People will haul a pool robot in by its cable. This clamp must take that pull at the rear of the deck, so that the watertight gland further on never feels it.

Datum: the deck's surface under the middle of the clamp; y points to the rear, where the cable leaves.

- Cable: 8 mm round, rubber jacket, lying on the deck along y.
- The deck has two cross ribs under the cable at y = -4 and +4, 1.4 mm high and 7.2 mm long.
- Two 4.2 mm thread-forming screws at x = -11 and +11, driven from above.
- Pull: up to 131 N to the rear, if somebody lifts the full robot by its cable.
- Behind the clamp the cable swings up and sideways all day; its jacket must not be cut or kinked.
- Chlorinated water up to 35 °C.

A smooth saddle would have to squeeze the cable hard to hold it. I let the cable weave instead. Three ribs under the clamp's roof, at y = -8, 0 and 8, stand between and beside the deck's two, and each reaches 1.4 mm into the 8 mm channel. The jacket is bent over five ribs and bitten lightly at each. Whether this holds 131 N is to be tested.

Over the last 7 mm at the rear the channel opens into a bell, from 4 to 11 mm in radius. The moving cable bends there over a curve and not an edge: the bell is a quarter circle of 7 mm radius, which runs smoothly out of the channel. Two straight flares, at 10 and 30 degrees, would fit the same length, but a cable that swings further than 30 degrees would rub on their rim. The 2.5 mm wall follows the curve and ends in a half-round rim of 1.25 mm radius, so the clamp shows the cable no edge up to a right angle. A larger radius would end short of that in 7 mm.

The curve saves the jacket from cuts, but not surely from kinks. A moving rubber cable is usually given a bending radius of about four diameters, 32 mm here, and a cable pulled taut at a steep angle is forced down to the bell's 7 mm. Until a flexing test under pull has shown that the cable stands this, I count that need as not met. If it fails, the cable needs a tapered rubber sleeve from the bell on, which spreads the bend.

Next the cable passes a notch in the rear cover, which leaves it less than 2 mm on each side and stops it at about 35 degrees upward, on sharp edges. I ask that cover's designer to widen the notch to 36 mm, to bring its front end forward to y = 17, and to round its edges by 1 mm. Upward the bell then does all the bending. Sideways it does the first 30 degrees or so; beyond that the cable leans on the cover's rounded edge.

The part is glass-filled PP, stiff enough for a 2.5 mm arch and at ease in pool water. Its foot is 3 mm thick and 34 x 12 mm, with a 4.6 mm hole for each screw close beside the arch, which keeps the lever short. The channel is open below, so the clamp is moulded without slides and set over a cable that is already laid.

The model, in build123d:

```python
"""Cable clamp. The strain relief: its three ribs bend the cable over two on the deck and bite into the jacket."""

import math
from build123d import *

WALL, DRAFT, FINE_DRAFT = 2.5, 1, 0.6
SIDES = (1, -1)  # right, left
CUT = Mode.SUBTRACT
TAPPING = {4.2: (8, 3.5, 4.6, 3.3, 8.2), 3.5: (6.6, 2.9, 3.9, 2.8, 7), 2.9: (5.5, 2.4, 3.2, 2.3, 6)}
CLEAR_D, PILOT_D, BOSS_D = TAPPING[4.2][2:]
CABLE_D = 8
CLAMP_SPAN = 11
CLAMP_L, CLAMP_BELL, CLAMP_PITCH, CLAMP_BITE = 22, 7, 8, 1.4


def poly(points, r=0):
    """A polygon with all corners rounded by r; a point (x, y, radius) rounds its own corner."""
    corners = [tuple(p)[:2] for p in points]
    face = Face(Wire.make_polygon(corners))
    face = face if face.normal_at().Z > 0 else Face(Wire.make_polygon(corners[::-1]))
    for x, y, radius in (p for p in map(tuple, points) if len(p) > 2 and p[2]):
        face = face.fillet_2d(radius, [face.vertices().sort_by_distance((x, y))[0]])
    return face.fillet_2d(r, face.vertices()) if r else face


def rect(x0, x1, y0, y1, r=0):
    return poly([(x0, y0), (x1, y0), (x1, y1), (x0, y1)], r)


def polar(r, angle):
    return r * math.cos(math.radians(angle)), r * math.sin(math.radians(angle))


def obround(d, a, b):
    """A slot of width d between the centres a and b."""
    a, b = Vector(*a), Vector(*b)
    along = (b - a).normalized() * (d / 2)
    out = Vector(along.Y, -along.X)
    return Face(Wire([Edge.make_line(a + out, b + out), Edge.make_three_point_arc(b + out, b + along, b - out),
                      Edge.make_line(b - out, a - out), Edge.make_three_point_arc(a - out, a - along, a + out)]))


def level(z, x=0, y=0, turn=0):
    return Plane((x, y, z), x_dir=(*polar(1, turn), 0), z_dir=(0, 0, 1))


def frontal(y, x=0, z=0):
    """A plane whose sketch is drawn in x and z, and which faces the front."""
    return Plane((x, y, z), x_dir=(1, 0, 0), z_dir=(0, -1, 0))


def pattern(solid, at, mode=Mode.ADD):
    copies = [plane.location * s for plane in (at if isinstance(at, list) else [at]) for s in solid.solids()]
    if mode != Mode.PRIVATE:
        add(copies, mode=mode)
    return copies[0] if len(copies) == 1 else copies


def pad(sketch, at, height, draft=DRAFT, mode=Mode.ADD):
    """Extrudes a sketch from each plane, backward if height is negative; it narrows by the draft as it goes."""
    solid = extrude(sketch, abs(height), dir=(0, 0, 1), taper=draft, mode=Mode.PRIVATE).solid()
    return pattern(solid if height > 0 else solid.mirror(Plane.XY), at, mode)


def spin(points, at=Plane.XY, mode=Mode.ADD):
    """Revolves an outline of (r, z) about the normal of each plane."""
    return pattern(revolve(Plane.XZ * poly(points), Axis.Z, mode=Mode.PRIVATE), at, mode)


def post(d, at, height, draft=FINE_DRAFT, mode=Mode.ADD):
    """A round boss, d across at its root."""
    return spin([(0, 0), (d / 2, 0), (d / 2 - lean(height, draft), height), (0, height)], at, mode)


def bore(d, at, depth, draft=0):
    """A hole, d across at its mouth."""
    return post(d, at, depth, draft, CUT)


def lean(height, draft=FINE_DRAFT):
    return abs(height) * math.tan(math.radians(draft))


def ruled(sketches, mode=Mode.ADD):
    return loft(sketches, ruled=True, mode=mode).solid()


def cable_saddle(t, foot=0):
    """The cable's channel with its bell mouth at the rear, grown by t."""
    def arch(r):
        high, side = CABLE_D / 2, r + lean(CABLE_D / 2 - foot, 2)
        return Face(Wire([Edge.make_three_point_arc((r, high), (0, high + r), (-r, high)), *Polyline((-r, high), (-side, foot), (side, foot), (r, high)).edges()]))

    # The bell is a quarter circle, in steps of 5 degrees that keep within 0.01 of it; the wall follows it and ends in a half-round rim
    start, mouth = CLAMP_L / 2, CABLE_D / 2 + CLAMP_BELL
    rows = [(-start, CABLE_D / 2 + t), *((start + y, mouth + r) for y, r in (polar(CLAMP_BELL - t, a) for a in range(-90, 1, 5)))]
    if t:
        rows += [(start + CLAMP_BELL - t / 2 + y, mouth + r) for y, r in (polar(t / 2, a) for a in range(170, 0, -10))]
    return ruled([frontal(y) * arch(r) for y, r in rows], Mode.PRIVATE)


outside, channel = cable_saddle(WALL), cable_saddle(0, -1)
with BuildPart() as clamp:
    pad(obround(12, (-CLAMP_SPAN, 0), (CLAMP_SPAN, 0)), Plane.XY, 3)
    add(outside)
    add(channel, mode=CUT)
    pad(rect(-4.2, 4.2, -1.4, 1.4), [level(CABLE_D + 0.5, 0, k * CLAMP_PITCH) for k in (-1, 0, 1)], -CLAMP_BITE - 0.5, 20)
    bore(CLEAR_D, [level(0, s * CLAMP_SPAN) for s in SIDES], 3)

result = clamp.part
```
